A gearmotor has to be joined to the worm gearbox that lifts a robot's brush arm, 60 times a year. The gearbox has an 80 mm flange with a 50 mm register 3 mm deep and four 5.5 mm holes on a 65 mm circle; the motor is 53 mm across, with a 26 mm boss 3 mm high, four M4 threads on a 36 mm circle at 45° to the flange's holes, and a 9 mm shaft 36 mm long that must reach about 22 mm past the flange's face into the worm. The motor weighs 0.6 kg, hangs free with its centre about 50 mm behind its own face, and turns with up to 0.6 Nm.

The loads are small: the motor's weight makes about 6 N x 64 mm = 0.4 Nm at the flange. What counts is that the shaft runs true in the worm, so the part is turned from aluminium 6061. The spigot for the register and the bore for the motor's boss can both be cut from the gearbox side in one chucking.

It is 14 mm long from the gearbox's face, which leaves 36 - 14 = 22 mm of shaft past that face. The worm begins 4 mm inside it, so 22 - 4 = 18 mm of the shaft sits in the worm. The spigot is 2.5 mm high, so the flange seats before it touches the bottom.

The flange is 5.5 mm thick. Behind it a 55 mm boss carries the motor and leaves 0.75 mm beside the M5 screw heads.

A 46 mm bore hollows the part down to a 4 mm web. The M4 screws go in from there, with their heads inside the bore, so the motor is fixed first and then the pair is bolted to the gearbox.

The part in build123d (millimetres):

```python
"""Motor adapter."""

import math
from build123d import *

def sin(degrees):
    return math.sin(math.radians(degrees))


def cos(degrees):
    return math.cos(math.radians(degrees))


def polar(radius, degrees):
    return radius * cos(degrees), radius * sin(degrees)


CLEAR = {2: 2.4, 3: 3.4, 4: 4.5, 5: 5.5, 6: 6.6}
LEAD = 0.5
FLANGE_D = 80
FLANGE_PCD = 65
FLANGE_PILOT = 50
ADAPTER_T, ADAPTER_L, ADAPTER_BOSS, ADAPTER_WEB = 5.5, 14, 55, 4
LIFT_BOSS = 26
LIFT_PCD = 36


def section(points):
    """Half the section of a round piece, as (radius, z)."""
    with BuildSketch(Plane.XZ) as sketch:
        with BuildLine():
            Polyline(*points, close=True)
        make_face()
    return sketch.sketch


def round_body(outside, inside=None):
    """The section between an outside and an inside outline, both running up z."""
    return section(outside + (inside or [(0, outside[0][1]), (0, outside[-1][1])])[::-1])


UP = (Align.CENTER, Align.CENTER, Align.MIN)
ADAPTER = ([(FLANGE_PILOT / 2 - LEAD, -2.5), (FLANGE_PILOT / 2 - 0.03, -2), (FLANGE_PILOT / 2 - 0.03, 0), (FLANGE_D / 2, 0), (FLANGE_D / 2, ADAPTER_T - LEAD), (FLANGE_D / 2 - LEAD, ADAPTER_T),
            (ADAPTER_BOSS / 2, ADAPTER_T), (ADAPTER_BOSS / 2, ADAPTER_L - LEAD), (ADAPTER_BOSS / 2 - LEAD, ADAPTER_L)],
           [(23, -2.5), (23, ADAPTER_L - ADAPTER_WEB), (LIFT_BOSS / 2 + 0.03, ADAPTER_L - ADAPTER_WEB), (LIFT_BOSS / 2 + 0.03, ADAPTER_L)])
FLANGE_SCREWS = [polar(FLANGE_PCD / 2, a) for a in (0, 90, 180, 270)]
LIFT_SCREWS = [polar(LIFT_PCD / 2, a) for a in (45, 135, 225, 315)]

with BuildPart() as adapter:
    revolve(round_body(*ADAPTER), Axis.Z)
    for places, d in ((FLANGE_SCREWS, 5), (LIFT_SCREWS, 4)):
        with Locations(*places):
            Cylinder(CLEAR[d] / 2, ADAPTER_L, align=UP, mode=Mode.SUBTRACT)

result = adapter.part
```
